Middle body of a 100 W servo motor: holds the wound core, carries the power socket. From the shaft axis at the mounting face, x runs rearward, z up; angles start at +y.

- Flange: joint x = 5; recess 36.4 mm, floor x = 2.1; O-ring groove included.
- Bracket: joint x = 50.3; spigot 36.46 x 2.8 mm; O-ring cord 0.8 mm, no groove.
- Core: 36.46 mm, x = 8.8 to 41.7; M2 locking screw at x = 35.5, y = -5.5.
- On a 46 mm circle: M2.5 tie screws at 135° and 315°; M4 heads (7 mm) at 45° and 225°.
- Socket plate 16.6 x 24.6 x 1, top z = 22.3, centre (40.9, -6.4); M3 x 0.35 inserts on 12 x 20.4. Parts below it: x = 39.4 to 47, y = -12.8 to -0.1.
- Earth screw M2.5 at (36.6, -11.2), seat z = 18.6.

Torque 1.1 N m, IP65, 40 mm maximum width, 100,000 yearly.

The core's heat, a socket pocket and two sealed joints in one body call for die-cast A380, with a slide for the pocket. The bore, nose and joint faces are turned afterwards.

The bore is 36.5 mm and stops at a shoulder at x = 8.8, which places the core. The M4 heads need scooped corners. With 0.7° of draft outside, the scoop's radius is 3.7 mm at the core's front end, and 1.04 mm of wall remains there.

The nose is 36.36 mm across and 2.8 mm long. The rear O-ring lies in a counterbore 0.62 mm deep, which squeezes its cord by 22.5%; the wall beside it is down to 0.54 mm at the scoops.

The tie-screw passages are cored from both ends, so they are 2.9 mm in the middle and 3.7 mm at the mouths. A window under the socket lets its tails through. The earth screw gets a spot face cut to bare metal, because paint or casting skin would spoil the contact.

The model, in FreeCAD:

```python
"""Housing."""

import math

import FreeCAD as App
import Part
from FreeCAD import Vector

FRAME = 40
FLANGE_T = 5
CORNER_R = 2.5
HOLE_CIRCLE = 46
CORNER = HOLE_CIRCLE / 2 * math.cos(math.radians(45))
TIE_HOLES = [(-CORNER, CORNER), (CORNER, -CORNER)]
NOSE_D = 36.4
STOCK = 0.4  # on machined faces
LEAD_IN = 0.3
LONG_DRAFT, CORE_DRAFT, SHORT_DRAFT, POCKET_DRAFT = 0.7, 1, 1.5, 5
SPIGOT_H = 2.8
SPIGOT_PLAY = 0.04
GLAND_DEPTH = 0.62
GLAND_W = 1
BODY_END = 50.3
RELIEF_R, RELIEF_EDGE_R = 3.2, 0.5  # at the rear; room for the M4 mounting screws and their key
FRONT_BORE_D = 34.4
TIE_CLEAR_D = 2.9
PLATFORM_START, PLATFORM_FAR, PLATFORM_TOP, PLATFORM_EDGE = 31.4, 7.2, 22.3, 0.4
POWER_AT = (40.9, -6.4)
POWER_PLATE, POWER_PLATE_R, POWER_PLAY = (16.6, 24.6, 1), 2, 0.2
POWER_SEAT = PLATFORM_TOP - POWER_PLATE[2]
POWER_FIXINGS = (12, 20.4)
POWER_PITCH = 3.2
EARTH_PIN = -1.5 * POWER_PITCH  # the first of earth, U, V, W
POWER_WINDOW = (39.1, 47.4, -12.9, 1)  # x from, x to, y from, y to
ANCHOR_D = 3
ANCHOR_PITCH = 0.35
ANCHOR_TAP_END, ANCHOR_DRILL_END, ANCHOR_LEAD_IN = 16.7, 16.1, 0.1  # the ends are above the axis
EARTH_AT, EARTH_SEAT, EARTH_SEAT_D = 36.6, 18.6, 5.8  # a bare spot face under the socket
EARTH_SCREW_D = 2.5
STATOR_TURN = 17  # lets the socket's tails pass between the terminal pins
STATOR_D, STATOR_BORE_D, STATOR_PLAY = 36.5, 23.2, 0.04
STACK_START = 8.8
KEY_NOTCH_D, KEY_ANGLES = 1.2, (90, 210, 330)
KEY_SCREW_D = 2
KEY_SCREW_TIP_D = 0.2
KEY_SCREW_AT = 35.5


def slope(degrees):
    return math.tan(math.radians(degrees))


def polar(diameter, degrees):
    return diameter / 2 * math.cos(math.radians(degrees)), diameter / 2 * math.sin(math.radians(degrees))


def four(length, width):
    return [(u * length / 2, v * width / 2) for u in (-1, 1) for v in (-1, 1)]


def outline(corners):
    """A closed outline through corners (x, y, z) or, where a square corner is round, (x, y, z, radius)."""
    points = [Vector(*c[:3]) for c in corners]
    rounds = []
    for i, corner in enumerate(corners):
        point, radius = points[i], corner[3] if len(corner) == 4 else 0
        back = (points[i - 1] - point).normalize()
        ahead = (points[(i + 1) % len(points)] - point).normalize()
        middle = point + (back + ahead) * (radius * (1 - math.sqrt(0.5)))
        rounds.append((radius, point + back * radius, middle, point + ahead * radius))
    edges = []
    for i, (radius, start, middle, end) in enumerate(rounds):
        if radius:
            edges.append(Part.Arc(start, middle, end).toShape())
        edges.append(Part.LineSegment(end, rounds[(i + 1) % len(rounds)][1]).toShape())
    return Part.Wire(edges)


def turned(profile, axis=Vector(1, 0, 0)):
    """A body of revolution from a profile of (place along the axis, diameter)."""
    points = [axis * at + Vector(0, d / 2, 0) for at, d in profile]
    return Part.Face(Part.makePolygon(points + points[:1])).revolve(Vector(0, 0, 0), axis, 360)


def step(at, d, size=LEAD_IN, way=1):
    """The chamfered start of a diameter."""
    return [(at, d - 2 * size), (at + way * size, d)]


def gland(at, d, way):
    """The mouth of a spigot's bore: the O-ring's seat, then a lead-in."""
    floor = at + way * GLAND_DEPTH
    return [(at, d + 2 * GLAND_W), (floor, d + 2 * GLAND_W), (floor, d + LEAD_IN), (floor + way * LEAD_IN, d)]


def cone(start, end, start_d, end_d):
    return turned([(start, 0), (start, start_d), (end, end_d), (end, 0)])


def copies(shape, spots):
    """The shape at each (y, z) round the shaft."""
    return [shape.translated(Vector(0, y, z)) for y, z in spots]


def drafted(centre, length, width, radius, height, draft):
    """A rounded rectangle drawn out along z, narrowing by the draft."""
    x, y, z = centre
    sections = []
    for rise in (0, height):
        inset = abs(rise) * slope(draft)
        sections.append(outline([(x + u * (length / 2 - inset), y + v * (width / 2 - inset), z + rise, radius - inset)
                                 for u, v in ((-1, -1), (1, -1), (1, 1), (-1, 1))]))
    return Part.makeLoft(sections, True, True)


SWING_D = 60  # clears the corners of the castings
HOUSING_FRONT, HOUSING_REAR = FLANGE_T - STOCK, BODY_END + STOCK
NOSE_AT = FLANGE_T - SPIGOT_H
NOSE_PROFILE = [*step(NOSE_AT, NOSE_D - SPIGOT_PLAY), (FLANGE_T, NOSE_D - SPIGOT_PLAY)]
HOUSING_BORE_PROFILE = [*gland(BODY_END, STATOR_D, -1), (STACK_START, STATOR_D), (STACK_START, FRONT_BORE_D), (NOSE_AT - 1, FRONT_BORE_D)]
POWER_INSERTS = [(POWER_AT[0] + x, POWER_AT[1] + y) for x, y in four(*POWER_FIXINGS)]
EARTH_SPOT = (EARTH_AT, POWER_AT[1] + EARTH_PIN)


def key_screw_tip():
    """Where its cone bears on both edges of the core's top notch."""
    spread = math.degrees(KEY_NOTCH_D / STATOR_D)
    (y0, z0), (y1, z1) = (polar(STATOR_D - STATOR_PLAY, STATOR_TURN + KEY_ANGLES[0] + side * spread) for side in (-1, 1))
    return KEY_SCREW_AT, (y0 + y1 - z0 + z1) / 2, (z0 + z1 - y0 + y1 + KEY_SCREW_TIP_D) / 2


def body_half(x):
    """Half the housing's width at x."""
    return FRAME / 2 - (HOUSING_REAR - x) * slope(LONG_DRAFT)


def body_section(x):
    half = body_half(x)
    inset = FRAME / 2 - half
    edge = CORNER - RELIEF_R - inset
    side = [(half, -half, CORNER_R), (half, edge, RELIEF_EDGE_R), (edge, edge, RELIEF_R + inset), (edge, half, RELIEF_EDGE_R)]
    return outline([(x, y, z, r) for y, z, r in side] + [(x, -y, -z, r) for y, z, r in side])


def platform_section(x):
    near, far = -body_half(x), PLATFORM_FAR + (x - PLATFORM_START) * slope(LONG_DRAFT)
    top, edge = PLATFORM_TOP, PLATFORM_EDGE
    return outline([(x, near, 14), (x, far, 14), (x, far, top - edge), (x, far - edge, top), (x, near + edge, top), (x, near, top - edge)])


def housing_core():
    front, shoulder, lean = NOSE_AT - STOCK, STACK_START + STOCK, 2 * slope(CORE_DRAFT)
    front_d, rear_d = FRONT_BORE_D - STOCK, STATOR_D - STOCK
    return turned([(front, 0), (front, front_d - (shoulder - front) * lean), (shoulder, front_d), (shoulder, rear_d - (HOUSING_REAR - shoulder) * lean), (HOUSING_REAR, rear_d),
                   (HOUSING_REAR, 0)])


def tie_passage():
    """Cored from both ends, narrowest in the middle."""
    middle = (HOUSING_FRONT + HOUSING_REAR) / 2
    mouth_d = TIE_CLEAR_D + 2 * (middle - HOUSING_FRONT) * slope(CORE_DRAFT)
    return turned([(HOUSING_FRONT, 0), (HOUSING_FRONT, mouth_d), (middle, TIE_CLEAR_D), (HOUSING_REAR, mouth_d), (HOUSING_REAR, 0)])


def socket_recess():
    return drafted((*POWER_AT, POWER_SEAT), POWER_PLATE[0] + POWER_PLAY, POWER_PLATE[1] + POWER_PLAY, POWER_PLATE_R, POWER_PLATE[2], -POCKET_DRAFT)


def socket_window():
    x0, x1, y0, y1 = POWER_WINDOW
    return drafted(((x0 + x1) / 2, (y0 + y1) / 2, POWER_SEAT), x1 - x0, y1 - y0, 1, -10, SHORT_DRAFT)


def earth_spot_face():
    return Part.makeCylinder(EARTH_SEAT_D / 2, POWER_SEAT - EARTH_SEAT, Vector(*EARTH_SPOT, EARTH_SEAT))


def housing_casting():
    platform = Part.makeLoft([platform_section(PLATFORM_START), platform_section(HOUSING_REAR)], True, True)
    top_edges = [e for e in platform.Edges if abs(e.CenterOfMass.z - PLATFORM_TOP) < 1e-4]
    platform = platform.makeChamfer(PLATFORM_EDGE * 0.9, [min(top_edges, key=lambda e: e.CenterOfMass.x)])
    body = Part.makeLoft([body_section(HOUSING_FRONT), body_section(HOUSING_REAR)], True, True)
    nose = cone(NOSE_AT - STOCK, HOUSING_FRONT, NOSE_D + STOCK, NOSE_D + 2 * STOCK)
    casting = body.fuse(platform).fuse(nose).removeSplitter()
    for hollow in [housing_core(), socket_recess(), socket_window(), *copies(tie_passage(), TIE_HOLES)]:
        casting = casting.cut(hollow)
    return casting


drill_d = ANCHOR_D - ANCHOR_PITCH
anchor_hole = turned([(POWER_SEAT, 0), *step(POWER_SEAT, ANCHOR_D, -ANCHOR_LEAD_IN), (ANCHOR_TAP_END, ANCHOR_D), (ANCHOR_TAP_END, drill_d), (ANCHOR_DRILL_END, drill_d),
                      (ANCHOR_DRILL_END, 0)], Vector(0, 0, 1))
housing = housing_casting()
housing = housing.cut(Part.makeBox(2 * STOCK, SWING_D, SWING_D, Vector(BODY_END, -SWING_D / 2, -SWING_D / 2)))
housing = housing.cut(turned([(0, 0), (NOSE_AT, 0), *NOSE_PROFILE, (FLANGE_T, SWING_D), (0, SWING_D)]))  # nose and front joint face
housing = housing.cut(turned([(BODY_END, 0), *HOUSING_BORE_PROFILE, (NOSE_AT - 1, 0)]))
housing = housing.cut(earth_spot_face())
for spot in POWER_INSERTS:
    housing = housing.cut(anchor_hole.translated(Vector(*spot, 0)))
for spot, d in ((key_screw_tip()[:2], KEY_SCREW_D), (EARTH_SPOT, EARTH_SCREW_D)):
    housing = housing.cut(Part.makeCylinder(d / 2, POWER_SEAT - STATOR_BORE_D / 2, Vector(*spot, POWER_SEAT), Vector(0, 0, -1)))  # tapped, under the socket

result = housing.removeSplitter()
Part.show(result)
```
